- Plain bearing at one side of an arm's pivot; two share each pin.
- Pin: 59.9 mm, hardened and ground.
- Seat: a 70 mm bore, at least 28 mm deep from the inner face of the wall. A cap closes its outer end, reaches 2.5 mm in, and feeds grease behind the bush.
- Inner face: a hardened thrust washer, 60 × 90 mm, turns against the bearing and carries side load.
- Seal: a pin wiper, 66 mm outside and 3.2 wide, with its lip outward so that grease can leave past it.
- Motion: up to 65° to and fro, at most 25° a second, two shifts a day.
- Load: 9 kN in daily work, 43 kN if the forearm is driven onto its stop at the relief pressure.
- Scale in the air. 24 a year.

Slow swinging under load, with grease and grit, suits phosphor bronze on a hard pin. The bush is turned from tube and pressed in with 0.06 mm of interference, which closes the bore to about 0.05 mm of running clearance.

A flange 90 mm across and 5 thick meets the whole thrust washer. The body is 22 mm long, which leaves a grease space in front of the cap.

Grease should push dirt out. Two broached grooves, 4 mm wide and 1 deep, lead it through the bore to a ring groove halfway, then to the seal at the flange, and out over the thrust face. The seal sits in a groove of 66 × 4 mm.

The grooves leave two bearing lands of 8 mm each. On 60 × 16 mm the daily load is 9 MPa and the forced one 45 MPa.

The part in OpenSCAD (millimetres):

```openscad
// Pivot bush.

$fn = 180;

PRESS = 0.06;  // on a bush
PIVOT_D = 60;
BUSH_D = 70;
BUSH_LENGTH = 22;
BUSH_FLANGE = 5;
FLANGE_D = 90;
GREASE_WAY = 4;  // the grooves in a bush
GREASE_DEPTH = 1;

function flat(corner) = [corner[0] / 2, corner[1]];
function toward(from, to, distance) = from + distance * (to - from) / norm(to - from);

// Half a section about Z through corners [diameter, z], or [diameter, z, chamfer].
module profile(corners) {
    n = len(corners);
    polygon([
        for (k = [0 : n - 1])
            let (corner = corners[k], point = flat(corner))
            if (len(corner) == 3)
                each [
                    for (side = [corners[(k + n - 1) % n], corners[(k + 1) % n]])
                        toward(point, flat(side), corner[2])
                ]
            else
                point
    ]);
}

pin = PIVOT_D;
outside = BUSH_D;
flange = FLANGE_D;
length = BUSH_LENGTH;

seal = [
    [pin, 6 - BUSH_FLANGE],
    [pin + 6, 6 - BUSH_FLANGE],
    [pin + 6, 2 - BUSH_FLANGE],
    [pin, 2 - BUSH_FLANGE]
];
low = (length - GREASE_WAY) / 2;
high = (length + GREASE_WAY) / 2;
groove = [[pin, high], [pin + 3, high], [pin + 3, low], [pin, low]];

module bush() {
    difference() {
        rotate_extrude()
            profile(concat(
                [
                    [pin, -BUSH_FLANGE, 0.5],
                    [flange, -BUSH_FLANGE, 0.5],
                    [flange, 0],
                    [outside + PRESS, 0],
                    [outside + PRESS, length, 1],
                    [pin, length, 1]
                ],
                groove,
                seal
            ));
        cube([pin + 2 * GREASE_DEPTH, GREASE_WAY, 3 * length], center = true);
    }
}

bush();
```
